In a spindle's front housing this fixed part keeps the outer rings of two bearings 30 mm apart, under 1 kN from a screwed cap. The housing bore is 21 mm, but from 1.5 to 28.5 mm along the spacer it opens to 23.5 mm, and cooling air must flow through there from one end to the other. Inside turns a spacer of 14.5 mm diameter, and at each end a bearing's inner ring of 14.9 mm; only a trickle of air may pass that way, through the greased bearings. Both spacers must be equally long within 0.002 mm and shorten about alike, the inner one by 2.9 µm. We need 3,000 a year.

Two air paths shape this ring. Outside, the air should flow freely, so the middle 20 mm is turned down to a 17 mm waist. Inside it should not, so the bore is 14.7 mm, a throat with 0.1 mm round the turning spacer.

That throat is smaller than the bearings' 14.9 mm inner rings and would rub on them. The last 1.5 mm at each end therefore opens to 18.5 mm, and the spacer bears on the outer rings only.

The waist also softens the ring. With 57 mm² there it shortens by about 2.1 µm under 1 kN; without it, by about 1 µm, much less than its partner's 2.9 µm.

I turn it from stainless 420 and harden it. Grinding brings the outside to 20.96 mm, an easy slide into the housing, and sets the length together with the inner spacer.

CAD program (OpenSCAD, mm):

```openscad
// Outer spacer.

$fn = 96;

BODY_D = 30;
EDGE = 0.2;
FRONT_SEAT = 21;
SPACER_L = 30;
INNER_LAND = 14.5;  // outside of the spacer that turns in this one
OUTER_LAND = 18.5;
SPACER_D = FRONT_SEAT - 0.04;
THROAT_D = INNER_LAND + 0.2;  // the throat keeps the air from blowing through the bearings
THROAT_Z = 1.5;
SPACER_LAND = 5;
SPACER_WAIST = [17, SPACER_LAND, SPACER_L - 2 * SPACER_LAND];  // the air passes round it

// [diameter, z, chamfer], up the outside and down the inside
OUTER_SPACER = [
    [SPACER_D, 0, EDGE],
    [SPACER_D, SPACER_L, EDGE],
    [OUTER_LAND, SPACER_L, 0.1],
    [OUTER_LAND, SPACER_L - THROAT_Z, 0.8],
    [THROAT_D, SPACER_L - THROAT_Z, EDGE],
    [THROAT_D, THROAT_Z, EDGE],
    [OUTER_LAND, THROAT_Z, 0.8],
    [OUTER_LAND, 0, 0.1]
];

function point(corner) = [corner[0] / 2, corner[1]];

// The half section, with two points in place of each chamfered corner.
function chamfered(section) = [
    for (k = [0 : len(section) - 1], side = [-1, 1])
        let (
            p = point(section[k]),
            leg = point(section[(k + side + len(section)) % len(section)]) - p
        )
        p + section[k][2] * leg / norm(leg)
];

module groove(d, z, width) {
    rotate_extrude()
        translate([d / 2, z])
            square([BODY_D - d / 2, width]);
}

difference() {
    rotate_extrude()
        polygon(chamfered(OUTER_SPACER));
    groove(SPACER_WAIST[0], SPACER_WAIST[1], SPACER_WAIST[2]);
}
```
